Three screened cables, 2.5 mm in diameter, leave a small instrument through its 2 mm aluminium wall, and each needs a ferrule that grips the cable and keeps a pull on it from reaching the solder joints inside. The holes are 3.4 mm in diameter, at 0, 4.2 and 11 mm along the wall; inside, the space at the tightest hole runs only from 2.1 mm below its centre to 2 mm above it. A heat-shrink sleeve follows outside, where up to 12 mm is free, and 1200 ferrules are needed a year.

A pull on the cable should end in the wall, so the ferrule has a flange that bears against its inside. The flange is 3.9 mm in diameter and 0.6 mm thick. That overlaps the hole by 0.25 mm all round, fits the height inside, and leaves 0.3 mm between the two closest ferrules.

The barrel, 3.35 mm in diameter, slides through the hole and stands 3 mm out of the wall. This outer length is crimped on the cable at the bench, before the ferrule goes in, because the two closest barrels stand only 0.85 mm apart and leave no room for the jaws. A hexagon of 2.9 mm across its flats is 3.35 mm over its corners, so it still passes the hole. The cable, still without its plug, is then drawn out through the wall from inside. The 2.7 mm bore passes the cable with 0.2 mm to spare and leaves a wall of 0.325 mm, thin enough to close.

C260 brass is ductile enough to crimp. The part is turned from bar with every diameter on one axis, then nickel-plated. Conductive epoxy bonds it into the hole.

The part in FreeCAD (millimetres):

```python
"""Cable ferrule."""

import FreeCAD as App
import Part
from FreeCAD import Vector

WALL = 2
FERRULE_D = 3.35
FERRULE_BORE = 2.7
CRIMP_L = 3
FLANGE_D = 3.9
FLANGE_T = 0.6

flange = Part.makeCylinder(FLANGE_D / 2, FLANGE_T, Vector(0, 0, -FLANGE_T))
tube = Part.makeCylinder(FERRULE_D / 2, WALL + CRIMP_L)
bore = Part.makeCylinder(
    FERRULE_BORE / 2, FLANGE_T + WALL + CRIMP_L + 2, Vector(0, 0, -FLANGE_T - 1)
)
ferrule = flange.fuse(tube).cut(bore).removeSplitter()

result = ferrule
Part.show(result)
```
